Four of these hold the two side handles of a stretcher trailer to its bed. The handles get bent in use, so they must come off with a spanner.

The bed's rail is a steel box, 40 mm wide and 30 mm high. The leg stands against its outer side. One M6 bolt crosses rail and leg at the rail's mid-height, and in the leg it runs through a welded spacer sleeve of 10 mm outside diameter. Above, the leg is welded to a corner piece of 20 mm square tube that leans 45° toward the handle's middle; their centre lines meet 55 mm above the rail's top. A 2 mm cap closes the foot; nothing else may hang below the rail's underside.

When two people lift the loaded trailer, each leg takes about 400 N. Count on 400 a year.

With only 400 N on it, the leg is sized by its joints rather than by its strength. I take 20 mm square tube with a 2 mm wall, in S235, to match the corner piece it is welded to. Even beside the bolt hole, about 93 mm² of steel remain, so the pull makes 4 MPa. Lifting at the middle of the handle also bends the leg. The handle's two bolts are 470 mm apart and 135 mm below its bar, so they push the feet apart with at most 400 × 235 / 135 = 700 N. At the mitre, 70 mm above the bolt, that makes 49 N m, or about 70 MPa with the tube's section modulus of 690 mm³. S235 yields at 235 MPa.

The foot is cut square, flush with the rail's underside, and its flat side lies against the rail's outer side, which is flat over 22 mm between its 4 mm corner radii. Along its middle the leg is 85 mm long. The top is sawn at 22.5°, half of the corner's 45°, so both cut faces are the same size and the weld runs round evenly.

A 10.2 mm hole passes through both walls, 15 mm above the foot, for the spacer sleeve. The sleeve takes the bolt's clamping force, which would otherwise squeeze the thin tube.

The model, in build123d:

```python
"""Grip leg. It is drawn lying along x, with the middle of its foot at the origin; z points away from the handle's middle."""

import math
from build123d import *

EDGE_BREAK = 0.3
TUBE = 30
TUBE_R = 4
SLEEVES = {6: (10, 1.5), 12: (18, 2.5)}  # welded sleeves keep bolts from crushing the tubes: across, wall
SLEEVE_HOLE = {bolt: d + 0.2 for bolt, (d, _) in SLEEVES.items()}
GRIP = 20
GRIP_WALL = 2
GRIP_Z = 120
GRIP_CORNER = 65
GRIP_MITRE = 22.5
UNDER = (Align.CENTER, Align.CENTER, Align.MAX)
CUT = Mode.SUBTRACT


def outline(points, r=0):
    with BuildSketch() as sketch:
        with BuildLine():
            Polyline(*points, close=True)
        make_face()
        if r:
            fillet(sketch.vertices(), r)
    return sketch.sketch


def box_section(w, h, wall, r=TUBE_R):
    with BuildSketch() as sketch:
        RectangleRounded(w, h, r)
        RectangleRounded(w - 2 * wall, h - 2 * wall, r - wall, mode=CUT)
    return sketch.sketch


size = GRIP
wall = GRIP_WALL
length = TUBE + GRIP_Z - GRIP_CORNER
mitres = (0, GRIP_MITRE)
drilled = [(Pos(TUBE / 2, -GRIP / 2, 0) * Rot(90, 0, 0), SLEEVE_HOLE[6], GRIP)]
width = None

a, b = (size * math.tan(math.radians(m)) for m in mitres)
with BuildPart() as tube:
    extrude(Plane.YZ.offset(-size) * box_section(width or size, size, wall), length + 2 * size)
    extrude(Plane.XZ * outline([(-a, -size), (length - b, -size), (length + b, size), (a, size)]), size, both=True, mode=Mode.INTERSECT)
    for end, mitre in zip((0, -1), mitres):
        if not mitre:  # a square end is deburred
            chamfer(tube.faces().sort_by(Axis.X)[end].outer_wire().edges(), EDGE_BREAK)
    for place, d, depth in drilled:
        with Locations(place):
            Cylinder(d / 2, depth, align=UNDER, mode=CUT)

result = tube.part
```
